Behind the doors of a delivery robot's cabinet, one vertical member stands between left and right. It holds the door latches and steadies two release spindles. 200 a year.

Datum: the back faces of three horizontal aluminium rails, on the cabinet's centreline; y points to the back, z up from the frame's foot. The member is joined to these rails and reaches from z = 0 to the roof at 843.
- Two latch blocks, 25 mm deep, stand in front of y = 0 at z = 210 and 626. Each is held by two M6 screws from the front, 16 mm above and below its middle. They must come out for service, and nobody can reach behind.
- Latch cases flank it, 25 mm apart.
- Spindles, 6 mm square, come from behind at the same two heights. Each turns 90° by hand, and its tip must stop at y = 6.

Loads are small: goods leaning on the doors press with about 20 N a door.

The latch screws come from the front and nobody can hold a nut behind, so the member must take threads. A tube's wall is thin for M6. I use solid flat bar, 22 x 15 mm, in 6063-T6, which welds to the rails.

The 22 mm width leaves 1.5 mm to each latch case. The length is 843 mm, from floor to roof. Four M6 holes go right through. A 35 mm screw through a 25 mm block engages 10 mm of thread, more than one and a half diameters.

The spindles need no bearings for a quarter turn by hand. Each tip runs in a blind hole in the bar's back. A 6 mm square is 8.5 mm over its corners, so the hole is 8.7. It is 9 mm deep to its shoulder, which stops the tip at y = 6. With the drill's point, 3.4 mm of bar remain in front.

The part in CadQuery (millimetres):

```python
"""Mullion. A solid bar, tapped for the latch blocks; the release spindles turn in its back.
The origin is the bar's middle: 7.5 behind the rails' back faces and 421.5 above the frame's foot.
The heights named below count from the ground, 394 under that foot, but CARRIER_SCREW_ZS from the bar's middle."""

import cadquery as cq

SIDES = (-1, 1)
WALL = 3  # the roof's thickness
RIM_TOP = 394
DOOR_MID_Z = 812
DOOR_H = 413
DOOR_GAP = 3
DOOR_ZS = [DOOR_MID_Z + s * (DOOR_H + DOOR_GAP) / 2 for s in SIDES]
ROOF_TOP = 1240
FRAME_Z, FRAME_TOP = RIM_TOP, ROOF_TOP - WALL
MULLION_W, MULLION_T = 22, 15
CARRIER_SCREWS = 32
SPINDLE_EYE = (8.7, 9)

UPRIGHT_L, UPRIGHT_Z = FRAME_TOP - FRAME_Z, (FRAME_TOP + FRAME_Z) / 2
CARRIER_SCREW_ZS = [z + s * CARRIER_SCREWS / 2 - UPRIGHT_Z for z in DOOR_ZS for s in SIDES]

d, depth = SPINDLE_EYE
back = MULLION_T / 2
eye = (
    cq.Workplane("YZ")
    .polyline([(back, 0), (back, d / 2), (back - depth, d / 2), (back - depth - 0.3 * d, 0)])
    .close()
    .revolve(360, (0, 0), (1, 0))
)
screws = (
    cq.Workplane("XZ")
    .pushPoints([(0, z) for z in CARRIER_SCREW_ZS])
    .circle(6 / 2)
    .extrude(MULLION_T, both=True)
)

bar = cq.Workplane("XY").box(MULLION_W, MULLION_T, UPRIGHT_L).cut(screws)
for z in DOOR_ZS:
    bar = bar.cut(eye.translate((0, 0, z - UPRIGHT_Z)))

result = bar
```
